A crosshead in the gripper is raised and lowered by a steel screw, Tr8 × 1.5, and needs a nut. The load is 257 N upward at full grip and 330 N at peak; a run into the rubber stop at either end at full speed gives 520 N. It travels at 35 mm/s with little load and builds up force almost at standstill. The screw is greased.

Heights are from the crosshead's underside. The crosshead is aluminium, 11 mm thick, with slots for links that begin 7.2 mm from the axis on both sides; leave it at least 1 mm of wall there. Its underside lands on a rubber ring, so nothing may hang below it. At the top end the nut itself has to meet another rubber ring, 10 mm bore and 17 mm outside, after 31.5 mm of travel; in the lowest position that ring's face is at 44.5 mm. We'll want 300 a year, replaceable when worn.

A greased steel screw wants a bronze partner, so I turn the nut from phosphor bronze and thread it inside and out.

The slots leave room for a 12 mm hole, with 1.2 mm of wall. I use M12 × 1: the fine pitch costs little wall, and a worn nut unscrews. The screw drags the nut in the unscrewing direction whenever it lowers the crosshead, so medium threadlocker holds it; a spanner still undoes that. The thread starts 0.2 mm above the crosshead's underside, so the rubber meets the crosshead and not the nut.

The stop sets the head: 44.5 − 31.5 = 13 mm, so it stands 2 mm above the crosshead. It is 15 mm across, enough to land on the rubber ring, with flats 14 mm apart for a spanner.

The nut is 12.8 mm long and engages about 8.5 turns. With a mean diameter of 7.25 mm and 0.75 mm of flank, that is 145 mm². At 330 N the pressure is 2.3 MPa, and at the 520 N of a run into a stop 3.6 MPa, both low for bronze.

The part in CadQuery (millimetres):

```python
"""Drive nut."""

import math
import cadquery as cq


def polar(p, length, angle):
    return p[0] + length * math.cos(math.radians(angle)), p[1] + length * math.sin(math.radians(angle))


def heading(p, q):
    return math.degrees(math.atan2(q[1] - p[1], q[0] - p[0]))


def meet(p, a, q, b):
    """The joint of a link a from p and a link b from q, to the right of the line p to q."""
    d = math.dist(p, q)
    return polar(p, a, heading(p, q) - math.degrees(math.acos((a * a + d * d - b * b) / (2 * a * d))))


def slope(angle):
    return math.tan(math.radians(angle))


ROOT = (16, 102)  # a fixed pin of the gripper's linkage, which here only gives the crosshead's height CROSS_Z, and so where the nut's thread starts
INNER_L, INNER_OPEN = 55, 45
KNUCKLE_MID = 12
KNUCKLE_ANGLE = -20
CRANK_L, OUTER_L = 36.5, 60
PUSH_L = 48
NUT_PIN_X = 13


def linkage(inner_angle):
    """The knuckle's inner and middle pins, the elbow and the crosshead's pin, with the pads parallel."""
    top = polar(ROOT, INNER_L, inner_angle)
    mid = polar(top, KNUCKLE_MID, KNUCKLE_ANGLE)
    elbow = meet(ROOT, CRANK_L, mid, OUTER_L)
    return top, mid, elbow, (NUT_PIN_X, elbow[1] - math.sqrt(PUSH_L**2 - (elbow[0] - NUT_PIN_X) ** 2))


NUT_PIN = linkage(INNER_OPEN)[-1]
CROSS_H = 11
CROSS_Z = NUT_PIN[1] - CROSS_H / 2
SCREW_D = 8
SCREW_LEAD = 1.5
GROOVE_DEPTH, GROOVE_ROOT, GROOVE_ANGLE, BACKLASH = 0.9, 0.47, 30, 0.1
SCREW_START = 39.2
NUT_TURNS = 11
NUT_BORE, NUT_START = SCREW_D - SCREW_LEAD, SCREW_START - 1.5 * SCREW_LEAD - CROSS_Z
NUT_D = 12
NUT_END = 0.2
NUT_RELIEF = (10.6, 1.5)
NUT_HEAD, NUT_FLATS, NUT_HEAD_H = 15, 14, 2


def turned(profile):
    """A piece about z from its half section, as (diameter, z)."""
    return cq.Workplane("XZ").polyline([(d / 2, z) for d, z in profile]).close().revolve(360, (0, 0, 0), (0, 1, 0))


def screw_groove(root_d, mouth_d, root_width):
    """One turn of a trapezoidal groove, with the middle of its start at z = 0."""
    half = [(root_d / 2, root_width / 2), (mouth_d / 2, root_width / 2 + abs(mouth_d - root_d) / 2 * slope(GROOVE_ANGLE / 2))]
    helix = cq.Wire.makeHelix(SCREW_LEAD, SCREW_LEAD, SCREW_D / 2)
    return cq.Workplane("XZ").polyline(half + [(r, -z) for r, z in half[::-1]]).close().sweep(helix, isFrenet=True)


root, relief, top = NUT_RELIEF[0], CROSS_H - NUT_RELIEF[1], CROSS_H + NUT_HEAD_H
nut = turned([(NUT_BORE, NUT_END), (root, NUT_END), (NUT_D, NUT_END + (NUT_D - root) / 2), (NUT_D, relief), (root, relief), (root, CROSS_H), (NUT_HEAD, CROSS_H), (NUT_HEAD, top), (NUT_BORE, top)])
groove = screw_groove(NUT_BORE + 2 * GROOVE_DEPTH, NUT_BORE - 0.4, GROOVE_ROOT + BACKLASH)
for turn in range(NUT_TURNS):
    nut = nut.cut(groove.translate((0, 0, NUT_START + turn * SCREW_LEAD)))
nut = nut.intersect(cq.Workplane("XY").box(NUT_FLATS, 20, 50))

result = nut
```
